A fixed axle on which two gears of a small servo turn separately.

- z from the lower bush's inner end, in mm: lower bush, bore 1.97, z 0 to 1.7, must hold the pin fast. Upper bush, bore 2.00, z 14.0 to 15.7, closed behind, is lowered over it.
- Gears with reamed 2.00 bores sit at z 1.8 to 5.35 and 5.45 to 13.9. The faster one does 3,440 rpm.
- With the output blocked, 237 N acts at z 8.35 and 82 N at z 12.65, in the worst case the same way.
- Greased for life. 50,000 a year.

Bending decides this pin. Between the bushes' faces the span is 12.3 mm, and the two forces together make about 780 N mm at the larger one. A 1.99 mm round has a section modulus of 0.774 mm³, so the stress is about 1,000 MPa if the ends are taken as free. Soft steel would stay bent. Bearing steel 100Cr6 hardened to 60 HRC carries it, and gives the gears a hard surface to run on.

One plain diameter does both jobs: 1.99 mm is tight in the 1.97 bush and free in the 2.00 bores. So the pin can be cut and pointed from wire on a header, hardened, and ground centreless from end to end.

It is 15.45 mm long, 0.25 short of the upper bush's closed end, so the case can't clamp it lengthwise. Both ends have a 0.3 mm chamfer to find the bushes.

CAD program (build123d, mm):

```python
"""Long pin."""

from build123d import *

FRONT_SEAM = 28.5
WELL_DEPTH = 3
DECK_TOP = FRONT_SEAM - WELL_DEPTH
LEAD_IN = 0.3
PIN_D = 1.99
BUSH_L = 1.7
BUSH_PROUD = 0.2
HUB_L = 0.25
END_PLAY, PASS = 0.1, 0.55  # at each face that a gear runs on; between faces of gears that pass each other
PIN_FLOAT = 0.25
WHEEL_1_W, WHEEL_2_W, WHEEL_3_W, OUTPUT_W = 1, 1.3, 2, 5.5
OVERLAP = 0.15  # of a pinion's teeth past its mate's face
DECK_BUSH_Z = DECK_TOP + BUSH_PROUD - BUSH_L
GEAR_1_Z = DECK_TOP + BUSH_PROUD + END_PLAY
WHEEL_1_Z = GEAR_1_Z + HUB_L
WHEEL_2_Z = WHEEL_1_Z + WHEEL_1_W + PASS
GEAR_3_Z = WHEEL_2_Z + WHEEL_2_W + PASS
WHEEL_4_Z = GEAR_3_Z + OVERLAP
WHEEL_3_Z = WHEEL_4_Z + OUTPUT_W + PASS
GEARS_TOP = WHEEL_3_Z + WHEEL_3_W + HUB_L
JOURNAL_L = END_PLAY + BUSH_L - PIN_FLOAT
LONG_PIN_L = GEARS_TOP + JOURNAL_L - DECK_BUSH_Z
UP = (Align.CENTER, Align.CENTER, Align.MIN)

with BuildPart() as pin:
    Cylinder(PIN_D / 2, LONG_PIN_L, align=UP)
    chamfer(pin.edges().filter_by(GeomType.CIRCLE), LEAD_IN)

result = pin.part
```
